A nut is wanted to close the collet that grips a 3.175 mm rotor shaft spinning at 35,000 rpm. Distances are from the spindle's lower end, down positive.

The spindle has an M8 x 0.75 thread, 8.5 mm long, then a relief up to a 9.8 mm shank at -10. The collet's front face is at 5, 4.4 mm across, and widens at 30 degrees a side to 6.4 mm. A 4.9 mm bush on the rotor shaft begins at 6.8.

Around the nut there is a 12 mm bore above -4.5 and a 16 mm bore below it. From 2 downward that narrows at 30 degrees a side.

The user tightens it with 0.4 N·m and an ordinary spanner, while the spindle is locked. Sample mist can reach it. Build rate: 3,000 a year.

Balance and a true cone come first, so this is a round nut with two opposite flats, turned from 303 stainless. Thread and cone are cut in one chucking.

The cone inside matches the collet's 30 degrees and opens from a 5.5 mm hole, wide enough for the collet's 4.4 mm nose. At 0.4 N·m the nut pushes with about 400 / (0.2 x 8) = 250 N, which is ample for closing slit jaws.

The outside is 11 mm. That turns inside the 12 mm bore with 0.5 mm to spare and leaves 1.5 mm of wall over the thread. The nut is 14.5 mm long, and its thread is 10 mm deep to use all of the spindle's.

The flats are 10 mm across and are cut 5 mm up from the lower end, where a spanner can reach. A 1.5 mm chamfer takes that end clear of the narrowing bore, which would otherwise pass within about 0.3 mm. It takes the first 1 mm of the flats and leaves them 4 mm long.

The part in FreeCAD (millimetres):

```python
"""Collet nut: z = 0 is its lower end and z points up. Tightened, that end lies about 5.8 mm below the spindle's."""

import math
import FreeCAD as App
import Part
from FreeCAD import Vector

SPINDLE_M = 8
COLLET_FRONT = 30
NUT_D, NUT_L, NUT_FLATS, NUT_FLAT_L, NUT_THREAD, NUT_BORE, NUT_HOLE, NUT_LIP = 11, 14.5, 10, 5, 10, 7.2, 5.5, 1.8


def tan(degrees):
    return math.tan(math.radians(degrees))


NUT_CONE = (NUT_BORE - NUT_HOLE) / 2 / tan(COLLET_FRONT)


def turned(outline):
    """A solid of revolution about z from (r, z) corners."""
    points = [Vector(r, 0, z) for r, z in outline]
    face = Part.Face(Part.makePolygon(points + points[:1]))
    return face.revolve(Vector(0, 0, 0), Vector(0, 0, 1), 360)


r, m = NUT_D / 2, SPINDLE_M / 2
nut = turned([(NUT_HOLE / 2, 0), (r - 1.5, 0), (r, 1.5), (r, NUT_L), (m, NUT_L), (m, NUT_L - NUT_THREAD), (NUT_BORE / 2, NUT_L - NUT_THREAD),
              (NUT_BORE / 2, NUT_LIP + NUT_CONE), (NUT_HOLE / 2, NUT_LIP)])
for x in (-NUT_FLATS / 2 - 2, NUT_FLATS / 2):  # spanner flats
    nut = nut.cut(Part.makeBox(2, NUT_D, NUT_FLAT_L, Vector(x, -r, 0)))

result = nut.removeSplitter()
Part.show(result)
```
